Design the moving member that joins a ball nut and four runner blocks to a tool, on a vertical axis. Heights are from the axis's back face, lengths from the tool pattern's middle, in mm.

- Blocks: tops at 23, centres at -4 and 31, ±29.5 across, 27 wide; M3 on 15 x 20. Two set the direction.
- Nut: axis at 34, 28 body, 10 flange, four M5 on a 38 circle, above, below and beside the axis. Its true centre may be 0.3 off. It needs grease through a port in the flange face.
- A fixed cover hides the middle: edges at ±42, 53 high, ceiling at 64, and along ±34.5 two ribs that hang down to 52.7. Side walls reach 42 high, out to ±51. The floor is at 8.
- Tool face at 68.5: M5 at ±37.5, ±47.5; 5 mm dowels at 0, ±47.5.
- A sensor flag: two M3, 20 apart, on one side, 53.5 high.
- Tool 10 kg, centre 50 ahead of the face; 250 mm/s. A runaway drives it onto end buffers at ±37, 35 high, with an estimated 9 kN. With the part at the lower and upper ends of its stroke, their faces stand at -50 and 56.5. Between the upper ones the screw's bearing, 43 across, reaches down to 59.7.
- 200 a year.

The tool face lies outside the cover and the nut inside it, so the part is a deck with two wings that pass through the side slots. It is milled from 6061-T6, bored and anodised. The wings are 9 mm thick, 1 mm clear of the cover's edges and 1.5 mm above the side walls.

The nut's upper and lower M5 threads fall outside a plain deck. A ridge up to 58 mm and a belly down to 10.5 mm give them metal, and both fit between ceiling and floor. The nut bore is 28.6 mm, so the nut can centre itself on the screw before it is tightened.

Under the deck, a 3.5 mm shoulder locates the two blocks of the datum rail. The block screws sit in deep counterbores with 13 mm of metal under their heads. Drillings lead from an M6 thread in one wing to the flange face, so the nut can be greased from outside.

The part in build123d (millimetres):

```python
"""Z carriage."""

import math
from collections import namedtuple
from types import SimpleNamespace as Sizes
from build123d import *

PITCH = {3: 0.5, 4: 0.7, 5: 0.8, 6: 1, 8: 1.25}
TAP_DRILL = {3: 2.5, 4: 3.3, 5: 4.2, 6: 5, 8: 6.8}
CLEARANCE = {3: 3.4, 4: 4.5, 5: 5.5, 6: 6.6, 8: 9}
COUNTERBORE = {3: 6, 4: 8, 5: 9.5, 6: 11, 8: 14.5}
DRILL_POINT = 140
LEAD_IN = 0.4
PIN_PRESS = 0.02
DOWEL = Sizes(d=5, length=12, hole=7, slot=2)
RAIL_20 = Sizes(w=20, h=17.5, pitch=60, screw=(5, 20), sink=8.5, kg_per_m=2.2, block=(77.5, 44, 30), steel=50.5, under=4.6,
                holes=(36, 32), thread=6, block_screw=(5, 16), grip=11, block_grams=300)
RAIL_15 = Sizes(w=15, h=12.5, pitch=60, screw=(4, 20), sink=5.3, kg_per_m=1.25, block=(56.8, 34, 24), steel=39.8, under=4.5,
                holes=(26, 26), thread=6, block_screw=(4, 12), grip=7, block_grams=150)
RAIL_12 = Sizes(w=12, h=8, pitch=25, screw=(3, 10), sink=4.5, kg_per_m=0.65, block=(34.7, 27, 13), steel=21.7, under=3,
                holes=(15, 20), thread=3.5, block_screw=(3, 16), grip=13, block_grams=34)
SCREW_25 = Sizes(d=25, nut=40, flange=62, flats=48, flange_t=12, circle=51, nut_screw=(6, 25), kg_per_m=3.5,
                 fixed=(15, 35, 11), fixed_name="7202", floating=(15, 32, 9), floating_name="6002", clip_groove=14.3, collar=19,
                 spacer=(20, 6), lock_nut=(25, 8), stub=12, coupling=(40, 55), engaged=21,
                 nose=28, window_cutter=16, retainer_t=4, retainer_bore=29, retainer_circle=45, retainer_screw=(4, 12))
SCREW_16 = Sizes(d=16, nut=28, flange=48, flats=40, flange_t=10, circle=38, nut_screw=(5, 20), kg_per_m=1.4,
                 fixed=(12, 28, 8), fixed_name="7001", floating=(10, 26, 8), floating_name="6000", clip_groove=9.6, collar=13,
                 spacer=(16.5, 5), lock_nut=(22, 8), stub=10, coupling=(30, 35), engaged=15,
                 nose=21.5, window_cutter=12, retainer_t=3, retainer_bore=22, retainer_circle=36, retainer_screw=(3, 10))
NUT_FLOAT = 0.3  # all round the ball nut: its screws are tightened after a run from end to end has centred it on the ball screw
DATUM_STEP = 3.5  # the shoulder under a carriage, against which the two blocks of the datum rail are pressed
NIPPLE = Sizes(d=6, thread=5.5, hexagon=(7, 3), head=6.5, proud=9.5)
GREASE_WAY = Sizes(across=4, along=3)
FRAME_80 = Sizes(side=80, pilot=70, circle=90, thread=6, flange=8, shaft=(19, 35), notch=8, face=40)
FRAME_60 = Sizes(side=60, pilot=50, circle=70, thread=5, flange=6, shaft=(14, 30), notch=7, face=29.5)
BUFFER_20 = Sizes(name="Large bumper", d=20, length=15, stud=(6, 10), gap=11, grams=10)
BUFFER_15 = Sizes(name="Bumper", d=15, length=10, stud=(4, 6), gap=11, grams=4)
BUFFER_12 = Sizes(name="Small bumper", d=12, length=10, stud=(4, 6), gap=6.5, grams=3)
FLAG = Sizes(t=1, width=28, holes=20, jog=6, tip=12, knee=23, screws=34, top=39)
CUTTER_CORNER = 6.5
WING_GAP = 1.5  # over the side wall
X = Sizes(name="X", length=1178, width=170, height=90, wall_top=50, wall_lip=(80, 55.5), groove=32,
          flat=57.5, eave=(71.5, 78.5), lip=74, cover_screw_y=33, crown=(22, 12), cap_screws=((78.5, 6.5), (81.5, 46)),
          centre=905, wing=130, wing_in=73, wing_out=85, wing_top=93, sensors=(92, 828, 914),
          travel=(725, 75), wall=7, floor=10, channel=40, seat=22, pocket=(44, 5), cover_t=2.5, axis=46,
          rail=RAIL_20, rail_y=54, rail_span=(25, 1055), blocks=(-90, 10), flag="Long flag", flag_at=-49, blade=20, blade_at=-28,
          body=(-130, 50), side=76, belly=(25, 22), deck=72, hump=None, nut_notch=32, nut_depth=18, rear_notch=80,
          pad_y=79, pad_thread=6, pad_holes=(-41, -20, 20, 41), buffer=BUFFER_20, bumper=(45, 62), grease=(-86, 12, 67.5),
          screw=SCREW_25, lead=10, nut_length=85, nut_turn=90, nut_grams=560,
          end_block=24, foot=70, foot_top=72, foot_screw=(6, 25), foot_grip=13, end_screws=(16.5, 60), end_dowels=(7, 52),
          housing_y=60, housing_rows=(-32, -8),
          frame=FRAME_80, motor_face=1095, plate=0, motor_length=97, encoder=28, plugs=(42, 84), motor_screw=(6, 20),
          watts=750, motor_grams=2200, rated=1281, speed=400)
Y = Sizes(name="Y", length=956, width=135, height=77, wall_top=46, wall_lip=(63.5, 50.5), groove=27.5,
          flat=33, eave=(52.5, 66), lip=61, cover_screw_y=25, crown=(19.5, 13), cap_screws=((61, 6.5), (64, 41)),
          centre=716, wing=140, wing_in=55, wing_out=67.5, wing_top=79, sensors=(84, 705, 733),
          travel=(612, 15), wall=6.5, floor=16.5, channel=23, seat=20, pocket=(34.5, 8), cover_t=2.5, axis=39,
          rail=RAIL_15, rail_y=42, rail_span=(26, 810), blocks=(-28, 30), flag="Wide flag", flag_at=-9, blade=20, blade_at=0,
          body=(-59, 59), side=59.5, belly=(19, 20), deck=59.5, hump=None, nut_notch=30.5, nut_depth=14, rear_notch=19,
          pad_y=61, pad_thread=6, pad_holes=(-62.5, -34, 34, 62.5), buffer=BUFFER_15, bumper=(38.5, 51.5), grease=(-24.5, 8, 56.5),
          screw=SCREW_16, lead=10, nut_length=57, nut_turn=0, nut_grams=220,
          end_block=24, foot=54, foot_top=59, foot_screw=(5, 20), foot_grip=10, end_screws=(16.5, 47.5), end_dowels=(7, 42),
          housing_y=47.5, housing_rows=(-62, -8),
          frame=FRAME_60, motor_face=881, plate=0, motor_length=86, encoder=28, plugs=(42, 71), motor_screw=(5, 16),
          watts=400, motor_grams=1100, rated=680, speed=450)
Z = Sizes(name="Z", length=528, width=102, height=66, wall_top=39, wall_lip=(49, 42), groove=19.5,
          flat=26.5, eave=(42, 57.5), lip=53, frame=FRAME_60, motor_face=543.5, plate=15, motor_length=129, encoder=35, plugs=(77, 118),
          centre=372, wing=100, wing_in=43, wing_out=52, wing_top=68.5, sensors=(66, 372, 401), pad_y=47.5, pad_holes=(-37.5, 37.5),
          travel=(300, 23), wall=6, floor=8, channel=21, seat=10, pocket=(30.5, 3.5), cover_t=2, axis=34,
          rail=RAIL_12, rail_y=29.5, rail_span=(14, 459), blocks=(-4, 31), flag="Short flag", flag_at=0, blade=10, blade_at=0,
          body=(-43, 50), side=43.5, belly=(13, 10.5), deck=51.5, hump=(12, 58), nut_notch=31, nut_depth=13.5, rear_notch=5.5,
          pad_thread=5, buffer=BUFFER_12, bumper=(37, 35), grease=(-21, 14.5, 48.5), cap_screws=((43.5, 5),),
          screw=SCREW_16, lead=5, nut_length=50, nut_turn=45, nut_grams=190,
          end_block=12, foot=43, foot_top=42, foot_screw=(4, 20), foot_grip=12, end_screws=(6, 28), end_dowels=(6, 36.5),
          housing_y=37, housing_rows=(-51, -21), motor_screw=(5, 30),
          watts=200, motor_grams=1400, rated=680, speed=250)
ADAPTER_T = 15
ROOT = Sizes(x=(-75, 298), y=(901, 959), z=(X.wing_top + ADAPTER_T, 265), groove_y=950, ports=((937, 259), (914, 114), (946, 114)),
             front=8, rear=6, deck=7, foot=16, foot_t=5, screws_x=(-55, 25, 105, 185, 265), dowels_x=(-15, 225))  # walls and feet
Y_TIP_X = 892
Y_MID_Z = ROOT.z[1] - Y.width / 2
Z_MID_X = Y_TIP_X - Y.centre
Y_PAD_Y = ROOT.y[0] - Y.wing_top
Z_BACK_Y = Y_PAD_Y - ADAPTER_T
Z_FOOT_Z = 60  # height of the vertical axis's lower end in the machine
X.place = Plane((0, 0, 0), x_dir=(0, 1, 0), z_dir=(0, 0, 1)).location
Y.place = Plane((Y_TIP_X, ROOT.y[0], Y_MID_Z), x_dir=(-1, 0, 0), z_dir=(0, -1, 0)).location
Z.place = Plane((Z_MID_X, Z_BACK_Y, Z_FOOT_Z), x_dir=(0, 0, 1), z_dir=(0, -1, 0)).location
SOCKET = Sizes(d=12, hole=12.3, flat=5.3, length=17, flange=16, flange_t=3, back=13, nut=3, bore=(9, 8))
Holes = namedtuple("Holes", "kind d depth up points through along", defaults=[False, None])
UP = (0, 0, 1)
DOWN = (0, 0, -1)
BACK = (-1, 0, 0)
LEFT = (0, 1, 0)
RIGHT = (0, -1, 0)


def pairs(xs, y, z):
    return [(x, side * y, z) for x in xs for side in (-1, 1)]


def bolt_circle(x, z, circle, turn=0):
    angles = [math.radians(a + turn) for a in (45, 135, 225, 315)]
    return [(x, circle / 2 * math.cos(a), z + circle / 2 * math.sin(a)) for a in angles]


def pilot_drill(h):
    """Diameter and full depth of the drill that opens a hole."""
    if h.kind == "tap":
        return TAP_DRILL[h.d], h.depth + 3 * PITCH[h.d]
    if h.kind == "ream":
        return round(h.d - 0.2, 1), h.depth + 1
    return h.d, h.depth


def hole_shape(h):
    r = h.d / 2
    outline = [(0, 0), (r + LEAD_IN, 0), (r, -LEAD_IN)] if h.kind in ("ream", "bore") else [(0, 0), (r, 0)]
    outline.append((r, -h.depth))
    if h.through or h.kind in ("bore", "sink"):
        outline.append((0, -h.depth))
    else:
        d, depth = pilot_drill(h)
        if d < h.d:
            outline += [(d / 2, -h.depth), (d / 2, -depth)]
        outline.append((0, -depth - d / 2 / math.tan(math.radians(DRILL_POINT / 2))))
    with BuildPart() as shape:
        revolve(Plane.XZ * outlined(outline), Axis.Z)
    return shape.part


def slot_shape(h):
    with BuildPart() as shape:
        for width, depth, taper in ((h.d, h.depth, 0), (h.d + 2 * LEAD_IN, 2 * LEAD_IN, 45)):
            with BuildSketch(Plane.XY.reverse()):
                SlotCenterToCenter(DOWEL.slot, width)
            extrude(amount=depth, taper=taper)
    return shape.part


def keyed_section():
    """A socket's hole, with its flat toward +x."""
    with BuildSketch() as sketch:
        Circle(SOCKET.hole / 2)
        with Locations((SOCKET.flat + (SOCKET.hole - SOCKET.d) / 2, 0)):
            Rectangle(SOCKET.d, SOCKET.d, align=(Align.MIN, Align.CENTER), mode=Mode.SUBTRACT)
        fillet(sketch.vertices().group_by(Axis.X)[-1], 2.5)
    return sketch.sketch


def keyed_shape(h):
    with BuildPart() as shape:
        extrude(keyed_section(), h.depth, dir=DOWN)
    return shape.part


def cut_holes(table):
    for h in table:
        shape = {"slot": slot_shape, "keyed": keyed_shape}.get(h.kind, hole_shape)(h)
        with Locations(*[Plane(p, x_dir=h.along, z_dir=h.up).location for p in h.points]):
            add(shape, mode=Mode.SUBTRACT)


def outlined(points):
    """A face through the points; a third number rounds that corner."""
    flat = [p[:2] for p in points]
    area = sum(a[0] * b[1] - b[0] * a[1] for a, b in zip(flat, flat[1:] + flat[:1]))
    with BuildSketch() as sketch:
        Polygon(*(flat if area > 0 else flat[::-1]), align=None)
        for x, y, radius in (p for p in points if len(p) == 3):
            fillet(sketch.vertices().sort_by_distance((x, y, 0))[0], radius)
    return sketch.sketch


def block(xs, ys, zs, mode=Mode.ADD):
    with Locations(tuple(sum(span) / 2 for span in (xs, ys, zs))):
        Box(*(abs(span[1] - span[0]) for span in (xs, ys, zs)), mode=mode)


def block_shoulder(m):
    return m.rail_y - m.rail.block[1] / 2


def block_screws(m):
    along, across = m.rail.holes
    return [(x + i * along / 2, side * m.rail_y + j * across / 2) for x in m.blocks for side in (-1, 1) for i in (-1, 1) for j in (-1, 1)]


def flag_screws(m):
    return [(m.flag_at + s * FLAG.holes / 2, -m.wing_out, m.groove + FLAG.screws) for s in (-1, 1)]


def nipple_point(m):
    """Opposite the sensors: on the wing, or on the deck where that is longer."""
    x, _, z = m.grease
    return (x, m.wing_out if abs(x) < m.wing / 2 else m.side, z)


def carriage_holes(m):
    s, size, base = m.screw, m.rail.block_screw[0], m.seat + m.rail.block[2]
    face, nipple, (way_x, port_y, port_z) = m.body[0] + m.nut_depth, nipple_point(m), m.grease
    seat = Holes("tap", NIPPLE.d, NIPPLE.thread + 1.5, LEFT, [nipple])
    way_y = nipple[1] - pilot_drill(seat)[1]
    return [
        Holes("drill", CLEARANCE[size], m.rail.grip, DOWN, [(x, y, base) for x, y in block_screws(m)], True),
        Holes("sink", COUNTERBORE[size], m.wing_top - base - m.rail.grip, UP, [(x, y, m.wing_top) for x, y in block_screws(m)]),
        Holes("tap", m.pad_thread, 2 * m.pad_thread + 2, UP, pairs(m.pad_holes, m.pad_y, m.wing_top)),
        Holes("ream", DOWEL.d if m is Z else DOWEL.d - PIN_PRESS, DOWEL.length / 2, UP, pairs([0], m.pad_y, m.wing_top)),
        Holes("sink", s.nut + 2 * NUT_FLOAT, m.body[1] - m.rear_notch - face, BACK, [(face, 0, m.axis)], True),
        Holes("tap", s.nut_screw[0], s.nut_screw[1] - s.flange_t + 2, BACK, bolt_circle(face, m.axis, s.circle, m.nut_turn)),
        Holes("tap", 3, 6, RIGHT, flag_screws(m)),
        seat,
        Holes("drill", GREASE_WAY.across, way_y - port_y + 1, LEFT, [(way_x, way_y, port_z)]),
        Holes("drill", GREASE_WAY.along, way_x - face, BACK, [(face, port_y, port_z)]),
    ]


m = Z

base, (front, rear) = m.seat + m.rail.block[2], m.body
with BuildPart() as part:
    block(m.body, (-m.side, m.side), (base, m.deck))
    block(m.body, (-m.belly[0], m.belly[0]), (m.belly[1], base))
    block((front + m.nut_depth, rear), (-block_shoulder(m), 0), (base - DATUM_STEP, base))
    if m.hump:
        block(m.body, (-m.hump[0], m.hump[0]), (m.deck, m.hump[1]))
    for side in (-1, 1):
        block((-m.wing / 2, m.wing / 2), (side * m.wing_in, side * m.wing_out), (m.wall_lip[1] + WING_GAP, m.wing_top))
        for end, tip in zip(m.body, (-m.wing / 2, m.wing / 2)):
            if end != tip:
                corner = (tip, side * m.side) if abs(end) > abs(tip) else (end, side * m.wing_in)
                fillet(part.edges().filter_by(Axis.Z).sort_by_distance((*corner, m.deck - 4))[0], CUTTER_CORNER)
    with BuildSketch():
        with Locations((front + m.nut_depth, 0)):
            RectangleRounded(m.wing, 2 * m.nut_notch, CUTTER_CORNER, align=(Align.MAX, Align.CENTER))
        with Locations((rear - m.rear_notch, 0)):
            RectangleRounded(m.wing, 2 * m.screw.nose + 3, CUTTER_CORNER, align=(Align.MIN, Align.CENTER))
    extrude(amount=m.height, mode=Mode.SUBTRACT)
    cut_holes(carriage_holes(m))

result = part.part
```
